Pulling this lever lowers the wheels of a towed aerator. Datum: the shaft's axis and the end plate's outer face.

- It is fixed to a hub of 24 mm outside diameter on the shaft, with its inner face 6 mm outside the plate.
- It swings 142° between two 9 mm stop pins and lies on top of each: one 86 mm behind and 0.8 mm below the shaft, the other 148.3 mm ahead and 33.5 mm above.
- At the front stop, a 10 mm lock pin 125.2 mm ahead and 50.6 mm above the shaft must pass through it.
- Torque to raise the machine: 53 Nm, with no more than 250 N by hand.
- The wheel sweeps out to 166 mm from the axis, from 38 mm outside the plate.
- Someone may lean on the end with 200 N sideways.
- The hand hold points outward and takes a push-on soft grip that must stay on.
- 10,000 a year.

Hand force sets the length: at 262 mm, 53 Nm takes 202 N. That also carries the outward handle well past the wheel's 166 mm sweep.

The lever is a 40 × 6 mm strip, stamped and bent in a progressive die, welded to the hub and powder coated. Leaning is the hard case: 200 × 253 / 240 = 211 MPa beside the hub. S235 would be close to yield, so I use S355.

Its straight edges rest directly on the stops, which puts its centreline 24.5 mm from their axes. An 11 mm hole 135 mm from the shaft then meets the lock pin.

The end turns outward on a 14 mm inside radius and reaches 64 mm from the inner face. Two barbs on each edge, 0.8 mm high and sloped toward the tip, let the grip slide on and hold it there. The tip's corners are rounded to 6 mm.

The model, in CadQuery:

```python
"""Lever. The shaft's axis is z, pointing outward; z = 0 is the lever's inner face, 6 mm outside the end plate, and +y runs along the lever to the handle."""

import cadquery as cq

WELD_GAP = 0.3  # of a plate on the tube that it is welded to
LEVER_L, LEVER_W, LEVER_T, LEVER_BEND_R, HANDLE_L, HANDLE_R = 265, 40, 6, 14, 64, 6  # it outweighs the raised wheels
LOCK_R = 135
LOCK_HOLE = 11
HUB_D = 24
BARB_H, BARB_L, BARBS_FROM_TIP = 0.8, 9, (18, 30)  # on the handle's edges, they keep the grip on


def bent_section(length, height, thickness, radius):
    """Section of folded sheet, radius is that inside the bend."""
    outer = radius + thickness
    return (
        cq.Workplane("YZ")
        .lineTo(length - outer, 0)
        .tangentArcPoint((length, outer), relative=False)
        .lineTo(length, height)
        .lineTo(length - thickness, height)
        .lineTo(length - thickness, outer)
        .tangentArcPoint((length - outer, thickness), relative=False)
        .lineTo(0, thickness)
        .close()
    )


def lever_barbs():
    """Drawn back from the handle's tip."""
    barbs = cq.Workplane("XZ", origin=(0, LEVER_L, HANDLE_L))
    half = LEVER_W / 2
    for back in BARBS_FROM_TIP:
        barbs = barbs.polyline([
            (-half - BARB_H, -back),
            (half + BARB_H, -back),
            (half, BARB_L - back),
            (-half, BARB_L - back),
        ]).close()
    return barbs.extrude(LEVER_T)


lever = (
    bent_section(LEVER_L, HANDLE_L, LEVER_T, LEVER_BEND_R)
    .extrude(LEVER_W / 2, both=True)
    .edges("|Y")
    .edges(">Z")
    .fillet(HANDLE_R)
    .union(lever_barbs())
    .union(cq.Workplane("XY").circle(LEVER_W / 2).extrude(LEVER_T))
)
holes = (
    cq.Workplane("XY")
    .circle((HUB_D + WELD_GAP) / 2)
    .pushPoints([(0, LOCK_R)])
    .circle(LOCK_HOLE / 2)
    .extrude(LEVER_T)
)

result = lever.cut(holes)
```
